Please cover the motor of a left shoulder drive, ten a year plus ten mirrored. The cover keeps fingers and dust out, holds a sensor board and lets a cable loom in; it carries no other load.

Heights are from the drive's inner face, on its axis, with x along the upper arm and y to the loom's side.
- A fixed ring, 104 mm across, ends at 27.
- The motor's flange, 102 across, has its top at 44.5 and, from 39.5 to 42.5, three M3 threads on a 96 circle at 60, 180 and 300 degrees. Above it the motor is 88 across up to 63.5, and its shaft's magnet ends at 67.5.
- The board is 60 × 16 × 1, from x −14 to 46, with its back at 71 and M2 screws at x ±10.
- Three cables share a grommet for a 9.5 × 21 slot. They arrive along y at x 36, height 53, and leave along x at 31 to 52, into an arm cover that keeps fingers from their way out.
- A hinge passes outside a radius of 65, below 39.

Ten of each hand don't repay a mould, and the cable entry makes an undercut. I sinter the cap in PA12 with walls of about 2 mm.

It is a drum 116 mm across, from 24 to 74 mm high, with a slightly raised crown. A lip of 104.5 mm fits over the fixed ring and centres the open end. Three posts, 7 mm thick, stand on the motor's flange and clear the motor by 0.5 mm. The screw heads are sunk at 69.5, so M3 × 30 screws reach the threads.

The loom arrives beside the drum, so a lobe of 12 mm radius grows out there, with the grommet's slot in its end. Below 39 mm, where the hinge passes, the lobe is cut off flat, 59 mm from the axis. The two corners that this leaves reach a radius of 64 mm and clear the hinge by 1 mm. A window 44 mm wide lets the cables out towards the arm.

Small pads under the roof set the board's back at 71, and two of them take M2 inserts. Board and cap come off together.

The part in build123d (millimetres):

```python
"""Shoulder cap left."""

import math
from functools import cache
from build123d import *

CLEAR = {2.5: 2.9, 3: 3.4, 4: 4.5, 5: 5.5}
DRUM_D, DRUM_FOOT, DRUM_TOP, WALL = 116, 24, 74, 2
CROWN_D, CROWN_TOP, CROWN_RIB_W, FACETS = 56, 76, 18, 12
LOBE_AT, LOBE_R, LOOM_Z = (36, 58), 12, 53
LOBE_FOOT = 39  # clears the abduction hinge
RING_D = 104
HOUSING_TOP = 27
FLANGE_FOOT = 39.5
FLANGE_TOP = 42.5
FLANGE_CIRCLE = 96
BELL_ROOF = 61.5
ENCODER_HOLES = [(-10, 0), (10, 0)]
ENCODER_OUT = 71
LOOM_SLOT = (9.5, 21)
FOOT = (Align.CENTER, Align.CENTER, Align.MIN)


def polar(radius, angle):
    return radius * math.cos(math.radians(angle)), radius * math.sin(math.radians(angle))


def circle_of(diameter, count, start=0):
    return [polar(diameter / 2, start + 360 * k / count) for k in range(count)]


def outline(points, plane=Plane.XY, radius=0):
    """A polygon on a plane, with round corners if a radius is given."""
    with BuildSketch(plane) as sketch:
        with BuildLine():
            Polyline(*points, close=True)
        make_face()
        if radius:
            fillet(sketch.vertices(), radius)
    return sketch.sketch


def both_sides(half):
    return half + [(-x, y) for x, y in half[::-1]]


def turned(*profile):
    """Revolves a profile of (diameter, z) about Z."""
    revolve(outline([(d / 2, z) for d, z in profile], Plane.XZ), Axis.Z)


def boss(d, z0, z1, at=((0, 0),), plane=Plane.XY, mode=Mode.ADD):
    with Locations(*[plane.location * Pos(x, y, min(z0, z1)) for x, y in at]):
        Cylinder(d / 2, abs(z1 - z0), align=FOOT, mode=mode)


def holes(d, z0, z1, at=((0, 0),), plane=Plane.XY):
    boss(d, z0, z1, at, plane, Mode.SUBTRACT)


def block(xs, ys, zs, radius=0, plane=Plane.XY, mode=Mode.ADD):
    """A rectangle, with round corners if a radius is given, extruded between two heights."""
    extrude(outline([(xs[0], ys[0]), (xs[1], ys[0]), (xs[1], ys[1]), (xs[0], ys[1])], plane.offset(zs[0]), radius), zs[1] - zs[0], dir=plane.z_dir, mode=mode)


def pocket(xs, ys, zs, radius=0, plane=Plane.XY):
    block(xs, ys, zs, radius, plane, Mode.SUBTRACT)


def about(width, middle=0):
    return middle - width / 2, middle + width / 2


CAP_SCREWS = circle_of(FLANGE_CIRCLE, 3, 60)


def drum_outline(grow, lobes):
    """The cap's outline; a lobe on the shoulder's cap takes the loom in."""
    radius, far = DRUM_D / 2 + grow, math.hypot(*LOBE_AT)
    spread = math.degrees(math.acos((DRUM_D / 2 - LOBE_R) / far))
    with BuildSketch() as sketch:
        Circle(radius)
        for side in lobes:
            middle = Vector(LOBE_AT[0], side * LOBE_AT[1])
            ways = [Vector(polar(1, math.degrees(math.atan2(middle.Y, middle.X)) + turn)) for turn in (-spread, spread)]
            Polygon((0, 0), ways[0] * radius, *[middle + way * (LOBE_R + grow) for way in ways], ways[1] * radius, align=None)
            with Locations(middle):
                Circle(LOBE_R + grow)
    return sketch.sketch


@cache
def make_cap(lobed):
    lobes, roof = [1] if lobed else [], DRUM_TOP - WALL
    with BuildPart() as part:
        extrude(Pos(0, 0, DRUM_FOOT) * drum_outline(0, lobes), DRUM_TOP - DRUM_FOOT)
        chamfer(part.edges().group_by(Axis.Z)[-1], 1.5)
        turned((0, DRUM_TOP), (CROWN_D + 6, DRUM_TOP), (CROWN_D, CROWN_TOP), (0, CROWN_TOP))
        if lobed:  # a rib runs from the crown toward the arm
            extrude(outline(both_sides([(CROWN_RIB_W / 2 + 2, DRUM_TOP), (CROWN_RIB_W / 2, CROWN_TOP)]), Plane.YZ), DRUM_D / 2 - 3, dir=(1, 0, 0))
        extrude(Pos(0, 0, LOBE_FOOT + WALL) * drum_outline(-WALL, lobes), roof - LOBE_FOOT - WALL, mode=Mode.SUBTRACT)
        holes(DRUM_D - 4.4, HOUSING_TOP, LOBE_FOOT + WALL)
        holes(RING_D + 0.5, DRUM_FOOT, HOUSING_TOP)
        for k in range(FACETS):  # the creases between the rim's facets
            facet = Plane.XY.rotated((0, 0, 360 * (k + 0.5) / FACETS))
            if not lobed or k > 3:
                for span in ((DRUM_FOOT, DRUM_FOOT + 12), (DRUM_TOP - 12, DRUM_TOP)):
                    pocket((DRUM_D / 2 - 0.7, DRUM_D), about(1.4), span, plane=facet)
            pocket((DRUM_D / 2 - 9, DRUM_D / 2 - 3), about(1.4), (DRUM_TOP - 0.6, DRUM_TOP), plane=facet)
        boss(7, FLANGE_TOP + WALL, roof, CAP_SCREWS)
        boss(10, BELL_ROOF + 3, roof, CAP_SCREWS)
        holes(CLEAR[3], FLANGE_TOP, DRUM_TOP, CAP_SCREWS)
        holes(6.4, FLANGE_FOOT + 30, DRUM_TOP, CAP_SCREWS)
        boss(7, ENCODER_OUT, roof, [*ENCODER_HOLES, (42, 0)])
        holes(3, ENCODER_OUT, CROWN_TOP - 1.2, ENCODER_HOLES)
        pocket((48, DRUM_D), about(44 if lobed else 36), (31, 52))  # cable way to the arm cover
        if lobed:
            pocket((DRUM_D / 2 + 1, DRUM_D), about(DRUM_D), (DRUM_FOOT, LOBE_FOOT), plane=Plane((0, 0, 0), x_dir=LOBE_AT, z_dir=(0, 0, 1)))
            pocket(about(LOOM_SLOT[0], LOBE_AT[0]), about(LOOM_SLOT[1], LOOM_Z), (-80, -LOBE_AT[1]), 4, Plane.XZ)
    return part.part


result = make_cap(True)
```
